This is the gripper's rear end: it houses a spring pusher and bolts to the customer's arm. Positions (mm) run back from the gripper body's rear face; angles from jaw 1, counter-clockwise as seen from the jaws.

- Body: 42 bore, with parts inside it from 4 forward. On a 52 circle: M4 threads at 0/120/240° and a 4 mm pin, 4 proud, at 150°. Two 4 mm switches slide in from behind at ±20°, radius 26.
- Arm: 40 bore, 20 deep; M5 screws at 60/180/300° and a 4 mm dowel at 270°, on a 52 circle. It carries the gripper and 1.4 kg about 100 ahead.
- Pusher: 9.92 rod on the centre line; a 16 flange on it stops at 1.5 and moves back 5, pushed by a 13 spring. A 19.9 cap lies from 19.5 to 23.5, held by a 20 × 1 retaining ring.

Make 1,000 a year. Keep within 72 diameter.

The arm's plate and the gripper's body meet here, so one solid flange of 6061-T6, 61.5 mm across and 10 thick, carries both sets of screws. At 1.4 kg and 100 mm the moment is only 1.4 N m. It is turned from both ends, milled and drilled, then hard anodised.

- The boss is turned to 39.95 mm, so that it is within 40 h9 after anodising. It is 17 mm long, inside the arm's 20.
- A 41.9 mm pilot enters the body by 3.6 mm. It stops 0.4 short of the parts inside, so the flange alone seats.
- M4 heads sink into 4.5 mm counterbores, out of the arm plate's way.
- The hole for the arm's dowel is reamed to 4.05 mm before anodising, like the one for the body's pin. Hard anodising closes it by about 0.03, to 4.02; a hole reamed to 4.00 would end at 3.97, and the 4 mm dowel wouldn't enter.
- Two notches, 5 mm wide, let the switches slide in past the flange.
- The spring room is 18 mm across. Its floor, with a 10.5 mm rod hole, is the pusher's front stop; a 20 mm seat and ring groove at the rear hold the cap.

CAD program (CadQuery, mm):

```python
"""Pusher housing. Origin: the middle of the flange's front face, which seats on the body's rear face.

z points forward, into the body, so positions behind that face are negative here; x points to jaw 1.
The heights from BODY_Z to PUSHER_CAP_Z are counted from the gripper's front face, 56 ahead of this origin.
"""

import math
import cadquery as cq

JAWS = (0, 120, 240)
BETWEEN_JAWS = (60, 180, 300)
PILOT_PLAY = 0.1  # play of a centring spigot, before anodising
EDGE, LEAD = 0.3, 0.5  # chamfers: a broken edge, a lead-in
DRILL_POINT = 140  # carbide drills
M5_D = 5
M4_CLEAR = 4.5
M4_HEAD_ROOM, M4_HEAD_DEPTH = 7.5, 4.5
CAP_CLIP_BORE = 42
PUSHER_CLIP_BORE, PUSHER_CLIP_GROOVE, PUSHER_CLIP_SLOT = 20, 21, 1.1
BOLT_CIRCLE = 52
GUIDE_L = 22
BODY_D, BODY_L = 62, 34
BODY_Z = -GUIDE_L
SWITCH_ANGLES = (-20, 20)
SWITCH_R = 26
CLIP_DEPTH = 6
DOWEL_SLIP = 4.05  # for the 4 mm pin and dowel; anodising closes it by about 0.03
DOWEL_DEPTH = 5
DOWEL_ANGLE = 150
CAP_Z = BODY_Z - BODY_L + CLIP_DEPTH
CAP_HUB_H = 2
TUBE_Z = CAP_Z - CAP_HUB_H
FLANGE_D, FLANGE_T, FLANGE_NOTCH_W, FLANGE_MOUTH_R = 61.5, 10, 5, 28.6
HOUSING_Z = BODY_Z - BODY_L
HOUSING_L, BOSS_D, HOUSING_FLOOR, SPRING_ROOM_D, ROD_HOLE = 27, 39.95, 1.5, 18, 10.5  # anodising brings the boss to 40 h9
COLLAR_GAP = 0.4  # the pilot stands clear of the parts inside the body, so that the flange alone seats
PILOT_L = TUBE_Z - HOUSING_Z - COLLAR_GAP
LOCATING_ANGLE = 270
HOLDER_T = 3
SPRING_FITTED = 17
PUSHER_CAP_T = 4
SPRING_SEAT = 2
HOLDER_Z = HOUSING_Z - HOUSING_FLOOR
SPRING_Z = HOLDER_Z - HOLDER_T - SPRING_FITTED
PUSHER_CAP_Z = SPRING_Z + SPRING_SEAT - PUSHER_CAP_T


def polar(r, angle):
    return r * math.cos(math.radians(angle)), r * math.sin(math.radians(angle))


def on_circle(d, angles, flip=False):
    """Points on a bolt circle; flipped ones are for a workplane that looks toward -z."""
    return [polar(d / 2, -a if flip else a) for a in angles]


def turned(*points):
    """A solid of revolution through (diameter, z) points."""
    return cq.Workplane("XZ").polyline([(d / 2, z) for d, z in points]).close().revolve(360, (0, 0, 0), (0, 1, 0))


def point_length(d):
    return d / 2 / math.tan(math.radians(DRILL_POINT / 2))


def blind_hole(d, depth):
    """A chamfered hole down from z = 0 that ends in the drill's point."""
    return turned((0, 0), (d + 2 * EDGE, 0), (d, -EDGE), (d, -depth), (0, -depth - point_length(d)))


def flange_notch():
    """A notch that opens toward +x: round bottom, neck, and a V mouth."""
    half = FLANGE_NOTCH_W / 2
    flare = BODY_D / 2 + 2 - FLANGE_MOUTH_R
    return (
        cq.Workplane("XY")
        .moveTo(SWITCH_R, half)
        .threePointArc((SWITCH_R - half, 0), (SWITCH_R, -half))
        .lineTo(FLANGE_MOUTH_R, -half)
        .lineTo(FLANGE_MOUTH_R + flare, -half - flare)
        .lineTo(FLANGE_MOUTH_R + flare, half + flare)
        .lineTo(FLANGE_MOUTH_R, half)
        .close()
        .extrude(-FLANGE_T)
    )


HOUSING_SEAT_Z = PUSHER_CAP_Z + PUSHER_CAP_T - HOUSING_Z
HOUSING_CLIP_Z = PUSHER_CAP_Z - HOUSING_Z - PUSHER_CLIP_SLOT / 2

pilot, seat = CAP_CLIP_BORE - PILOT_PLAY, PUSHER_CLIP_BORE
housing = turned(
    # Outside, from the pilot back to the boss
    (pilot - 2 * LEAD, PILOT_L),
    (pilot, PILOT_L - LEAD),
    (pilot, 0),
    (FLANGE_D - 2 * EDGE, 0),
    (FLANGE_D, -EDGE),
    (FLANGE_D, EDGE - FLANGE_T),
    (FLANGE_D - 2 * EDGE, -FLANGE_T),
    (BOSS_D, -FLANGE_T),
    (BOSS_D, LEAD - HOUSING_L),
    (BOSS_D - 2 * LEAD, -HOUSING_L),
    # Inside, from the cap's seat and clip groove forward to the rod hole
    (seat + 2 * LEAD, -HOUSING_L),
    (seat, LEAD - HOUSING_L),
    (seat, HOUSING_CLIP_Z - PUSHER_CLIP_SLOT / 2),
    (PUSHER_CLIP_GROOVE, HOUSING_CLIP_Z - PUSHER_CLIP_SLOT / 2),
    (PUSHER_CLIP_GROOVE, HOUSING_CLIP_Z + PUSHER_CLIP_SLOT / 2),
    (seat, HOUSING_CLIP_Z + PUSHER_CLIP_SLOT / 2),
    (seat, HOUSING_SEAT_Z),
    (SPRING_ROOM_D, HOUSING_SEAT_Z),
    (SPRING_ROOM_D, -HOUSING_FLOOR),
    (ROD_HOLE + 2 * EDGE, -HOUSING_FLOOR),
    (ROD_HOLE, EDGE - HOUSING_FLOOR),
    (ROD_HOLE, PILOT_L - EDGE),
    (ROD_HOLE + 2 * EDGE, PILOT_L),
)

# Notches through which the switches slide into the body's grooves
for angle in SWITCH_ANGLES:
    housing = housing.cut(flange_notch().rotate((0, 0, 0), (0, 0, 1), angle))

# Holes for the housing screws, the M5 mounting threads, the arm's locating hole and the body's pin
flange_back = cq.Workplane(cq.Plane(origin=(0, 0, -FLANGE_T), xDir=(1, 0, 0), normal=(0, 0, -1)))
housing = (
    housing.copyWorkplane(flange_back)
    .pushPoints(on_circle(BOLT_CIRCLE, JAWS, flip=True))
    .cboreHole(M4_CLEAR, M4_HEAD_ROOM, M4_HEAD_DEPTH)
    .copyWorkplane(flange_back)
    .pushPoints(on_circle(BOLT_CIRCLE, BETWEEN_JAWS, flip=True))
    .cskHole(M5_D, M5_D + 2 * EDGE, 90)
    .copyWorkplane(flange_back)
    .pushPoints(on_circle(BOLT_CIRCLE, [LOCATING_ANGLE], flip=True))
    .cskHole(DOWEL_SLIP, DOWEL_SLIP + 2 * EDGE, 90)
)
housing = housing.cut(blind_hole(DOWEL_SLIP, DOWEL_DEPTH).translate((*polar(BOLT_CIRCLE / 2, DOWEL_ANGLE), 0)))

result = housing
```
